A camera and weather stack stands upright on the curved crown of a boat's hollow plastic arch, and this part joins the two. The datum is the centre of a 30 mm cable hole in the crown. There the surface falls 4 degrees aft; its radius is 525 mm across and 755 mm fore and aft. The arch holds M6 nuts 27 mm aft, and 13.5 mm ahead at 24 mm to each side. A 33 mm rubber bung stands 2 mm out of the hole.

The stack's level base, 22 mm above the datum, is 115 mm across with a spigot 79.8 mm wide and 3 mm deep. Three M5 tie rods come down at 29 mm radius, one of them straight ahead. A breaking sea may push with 140 N, 150 mm above the base. Salt, sun, 12 a year.

A level top over a doubly curved, sloping underside suits printing: PA12 powder gives the fit without tooling.

The body is a 130 mm disc, about 20 mm thick in front and 29 mm behind, with its underside shaped to the arch. A tongue 30 mm wide runs aft to 88 mm from the centre. An 80.4 mm recess, 3.3 mm deep, centres the stack's spigot, and a 34 mm hole clears the bung. Printed PA12 varies by about 0.3 mm either way, so a recess of 80 mm could come out 0.1 mm smaller than the spigot, and some saddles would not take the stack. At 80.4 mm the spigot has between 0.3 and 0.9 mm of play.

The sea's push is 140 × 0.15 = 21 N m. Over 57 mm to the base's edge that lifts with 370 N, shared by three M5 threaded inserts melted into 11 mm deep holes.

The three M6 screws stand between the inserts. Their heads sink into 13 mm pockets, below the recess, so the stack sits flat. Each pocket's floor is 7 mm above the arch, with an 8.4 mm hole for a steel sleeve that takes the clamping force, since nylon would creep under it. Structural adhesive between saddle and arch, for which the model leaves 0.05 mm, takes up the play that the sleeves may leave.

The model, in CadQuery:

```python
"""Stack saddle. The finished part's origin is the centre of its top, 22 mm above the datum; x runs aft and z up."""

from math import asin, copysign, cos, radians, sin, tan
import cadquery as cq

BOND = 0.15
ARCH_X = 3145
ARCH_CHORD = 318
ARCH_OVAL_Z = 1395
ARCH_PATH = [(480, -60), (385, -104), (510, -150)]
ARCH_THICK, ARCH_THICK_AT, ARCH_NOSE_R, ARCH_TAIL_R, ARCH_LIFT = 47, 100, 14, 8.5, 5
ARCH_BELLY_AT, ARCH_BELLY = 160, {0: 88, 15: 100, 30: 118, 45: 124, 60: 116, 75: 96, 90: 70, 105: 56, 120: 48, 135: 34, 150: 20}
ARCH_HEEL_R = {120: 10, 135: 14, 150: 14}  # the trailing edge thickens toward the feet so that the arch's moulding powder fills them
STACK_X, STACK_Z, SADDLE_D, SADDLE_LUG, STACK_HOLE = 3298, 1462, 130, (88, 30, 20), 30
SADDLE_SCREWS, SADDLE_SEAT, SLEEVE_D, SADDLE_WASHER = ((27, 0), (-13.5, 2.6), (-13.5, -2.6)), 7, 8, (12, 6.4, 1.6)  # along the boat, degrees to the side
TIE_R = 29


def bends(start, heading, arcs):
    """The centre, signed radius and both headings of each arc of a fair line, and the line's end."""
    (x, y), out = start, []
    for radius, to in arcs:
        r, a, b = copysign(radius, to - heading), radians(heading), radians(to)
        centre = (x - r * sin(a), y + r * cos(a))
        out.append((centre, r, a, b))
        x, y, heading = centre[0] + r * sin(b), centre[1] - r * cos(b), to
    return out, (x, y)


ARCH_NOSE = cq.Vector(ARCH_NOSE_R, ARCH_NOSE_R + ARCH_LIFT, 0)
ARCH_TAIL = cq.Vector(ARCH_CHORD - ARCH_TAIL_R, ARCH_TAIL_R, 0)
ARCH_PEAK = cq.Vector(ARCH_THICK_AT, ARCH_THICK, 0)


def arch_hub(centre, r, peak=ARCH_PEAK):
    """The centre of the arc that runs from the foil's highest or deepest line, tangent to its nose or tail."""
    way = copysign(1, peak.y)
    run, drop = centre.x - peak.x, (peak.y - centre.y) * way - r
    return peak - cq.Vector(0, way * (r + (run ** 2 + drop ** 2) / (2 * drop)), 0)


def in_arch(x, angle, out):
    """A point so many degrees down from the crown (negative to port), and so far out from the oval."""
    (y, z), r = next((c, -r) for c, r, _, b in bends((0, ARCH_OVAL_Z), 0, ARCH_PATH)[0] if radians(abs(angle)) <= -b)
    return cq.Vector(x, copysign(y + (r + out) * sin(radians(abs(angle))), angle), z + (r + out) * cos(radians(angle)))


def on_arch(x, angle):
    """A plane on the arch's outer face, z pointing out and x uphill."""
    hub = arch_hub(ARCH_NOSE, ARCH_NOSE_R) if x < ARCH_X + ARCH_THICK_AT else arch_hub(ARCH_TAIL, ARCH_TAIL_R)
    slope = asin((x - ARCH_X - hub.x) / (ARCH_THICK - hub.y))
    normal = cq.Vector(sin(slope), cos(slope) * sin(radians(angle)), cos(slope) * cos(radians(angle)))
    return cq.Plane(in_arch(x, angle, hub.y + (ARCH_THICK - hub.y) * cos(slope)), cq.Vector(0, 0, 1) - normal * normal.z, normal)


def cubic_arc(*points):
    """The arc through three points, as one cubic for lofting."""
    arc = cq.Edge.makeThreePointArc(*points)
    pull = 4 / 3 * arc.radius() * tan(arc.Length() / arc.radius() / 4)
    start, end = arc.startPoint(), arc.endPoint()
    return cq.Edge.makeBezier([start, start + arc.tangentAt(0) * pull, end - arc.tangentAt(1) * pull, end])


def arch_foil(belly, tail_r):
    """The arch's section: x from the leading edge, y out from the oval."""
    def flank(centre, r, peak):
        hub = arch_hub(centre, r, peak)
        end, top, reach = (centre - hub).normalized(), (peak - hub).normalized(), (peak - hub).Length
        return [hub + way.normalized() * reach for way in (end, end + top, top)]
    tail = cq.Vector(ARCH_CHORD - tail_r, tail_r, 0)
    (fore, aft), (chin, heel) = (
        [flank(ARCH_NOSE, ARCH_NOSE_R, peak), flank(tail, tail_r, peak)]
        for peak in (ARCH_PEAK, cq.Vector(ARCH_BELLY_AT, -belly, 0))
    )
    arcs = [
        (chin[0], cq.Vector(0, ARCH_NOSE.y, 0), fore[0]),
        fore,
        aft[::-1],
        (aft[0], cq.Vector(ARCH_CHORD, tail_r, 0), heel[0]),
        heel,
        chin[::-1],
    ]
    return cq.Wire.assembleEdges([cubic_arc(*arc) for arc in arcs])


def arch_loft():
    def section(angle):
        plane = cq.Plane(in_arch(ARCH_X, angle, 0), (1, 0, 0), (0, -cos(radians(angle)), sin(radians(angle))))
        return arch_foil(ARCH_BELLY[abs(angle)], ARCH_HEEL_R.get(abs(angle), ARCH_TAIL_R)).moved(cq.Location(plane))
    angles = sorted({side * angle for angle in ARCH_BELLY for side in (-1, 1)})
    return cq.Workplane(obj=cq.Solid.makeLoft([section(angle) for angle in angles]))


SADDLE_NUTS = [on_arch(STACK_X + dx, angle) for dx, angle in SADDLE_SCREWS]

here = cq.Vector(-STACK_X, 0, -STACK_Z)
saddle = (
    cq.Workplane("XY")
    .circle(SADDLE_D / 2)
    .extrude(-45)
    .union(cq.Workplane("XY").box(SADDLE_LUG[0], SADDLE_LUG[1], 45, centered=(False, True, False)).translate((0, 0, -45)))
    .faces(">Z")
    .edges()
    .chamfer(2)
    .cut(arch_loft().translate(here + cq.Vector(0, 0, BOND / 3)))
    .cut(cq.Workplane("XY").circle(40.2).extrude(-3.3))  # takes the 79.8 spigot even where the print comes out 0.3 small
    .cut(cq.Workplane("XY").circle(STACK_HOLE / 2 + 2).extrude(-50))
    .cut(cq.Workplane("XY", origin=(0, 0, -3.3)).polarArray(TIE_R, 60, 360, 3).circle(3).extrude(-11))
)
for nut in SADDLE_NUTS:
    seat = cq.Workplane(nut).workplane(offset=SADDLE_SEAT)
    washer = seat.circle(SADDLE_WASHER[0] / 2 + 0.5).extrude(30)
    sleeve = seat.circle(SLEEVE_D / 2 + 0.2).extrude(10, both=True)
    saddle = saddle.cut(washer.translate(here)).cut(sleeve.translate(here))

result = saddle
```
